Design the spring contact between a circuit board and the minus face of a CR1620 cell, in a car remote key. One per key, 300,000 a year.

Origin: the cell's centre, on the board's underside. The minus face, Ø13, lies 0.7 mm below the board, or 0.9 mm with the thinnest cell the standard allows. The contact is soldered under the board, with a tail through a plated hole, Ø1.4, at x = 9.75, y = 2.2; the board is 0.8 thick. A gap 3.3 mm wide in the cell's pocket, centred on y = 2.2, lets it through.

Press with 0.5 to 4 N at 15 mA. Nothing else stops the cell toward the board: a 1 m drop throws it up and squashes the contact flat. It must touch again afterwards.

The drop decides the shape. A sharp bend at the root would be ironed out when the cell slams up, so the leaf is one long bow instead. It is drawn as it sits, at R55; the tool bends it 14° further, to about R18 when free. Pressed flat, it sees 190,000 x 0.15 / (2 x 18) = 790 MPa, against a yield of at least 965 for full-hard 301 stainless, so it should spring back. Drop tests must confirm it.

The strip is 0.15 mm thick and 2.5 wide, stamped in a progressive die and plated. The leaf runs 8 mm from its foot and touches the cell 2.7 mm from its centre, well inside the Ø13 face. I estimate 0.7 to 0.9 N over all cell sizes. The last 0.8 mm turns back toward the board, so no edge scrapes the cell.

The tail is 0.8 mm wide and bends at R0.6, four thicknesses; it stands 0.25 mm off the hole's centre to give the bend room.

The part in CadQuery (millimetres):

```python
"""Minus contact, drawn upside down: z = 0 is the board's underside, and z runs from there toward the cell.

The origin is where the leaf leaves its foot, at x = 6.5, y = 2.2 in the brief; x runs the other way, from the tail to the leaf's tip.
"""

import math

import cadquery as cq

BOARD_Z = 5.3
CELL_Z = 2.6
CELL_T = 2
STRIP_T, BEND_R, FOOT = 0.15, 0.6, 2.5
TAIL_X = 3.5
TAIL_L = 1.4
TAIL_W = 0.8
LEAF_L = 8
LEAF_TIP_L = 0.8
LEAF_TIP_DROP = 0.15
LEAF_BOW_X, LEAF_BOW_R = 3.5, 55  # the leaf is one long bow, so that it springs back when a drop presses it flat
LEAF_RISE = BOARD_Z - CELL_Z - CELL_T - STRIP_T
MINUS_LINE = [(-FOOT, 0), (LEAF_BOW_X, 0), (LEAF_L, LEAF_RISE), (LEAF_L + LEAF_TIP_L, LEAF_RISE - LEAF_TIP_DROP)]
MINUS_RADII = [LEAF_BOW_R, BEND_R]
TAIL_LINE = [(-FOOT, 0), (-TAIL_X, 0), (-TAIL_X, -TAIL_L)]
line = MINUS_LINE
radii = MINUS_RADII


def side(points, bends, offset):
    """One side of the strip: its start, three points for each bend's arc, its end."""

    def across(way):
        return cq.Vector(-way.y, way.x) * offset

    path = [cq.Vector(x, z + STRIP_T / 2) for x, z in points]
    ways = [(b - a).normalized() for a, b in zip(path, path[1:])]
    track = [path[0] + across(ways[0])]
    for corner, r, u, v in zip(path[1:], bends, ways, ways[1:]):
        radius = r + STRIP_T / 2
        half = u.getAngle(v) / 2
        reach = radius * math.tan(half)
        middle = corner + (v - u).normalized() * (radius / math.cos(half) - radius)
        track += [
            corner - u * reach + across(u),
            middle + across((u + v).normalized()),
            corner + v * reach + across(v),
        ]
    track.append(path[-1] + across(ways[-1]))
    return [(p.x, p.y) for p in track]


def bent_strip(points, bends, width):
    """A strip of even thickness along a line with rounded bends."""
    there = side(points, bends, STRIP_T / 2)
    back = side(points, bends, -STRIP_T / 2)[::-1]
    profile = cq.Workplane("XZ").moveTo(*there[0])
    for track, following in (there, back), (back, there):
        for i in range(1, len(track) - 1, 3):
            profile = profile.lineTo(*track[i]).threePointArc(track[i + 1], track[i + 2])
        profile = profile.lineTo(*track[-1]).lineTo(*following[0])
    return profile.close().extrude(width / 2, both=True)


strip = bent_strip(line, radii, FOOT).union(bent_strip(TAIL_LINE, [BEND_R], TAIL_W))

result = strip
```
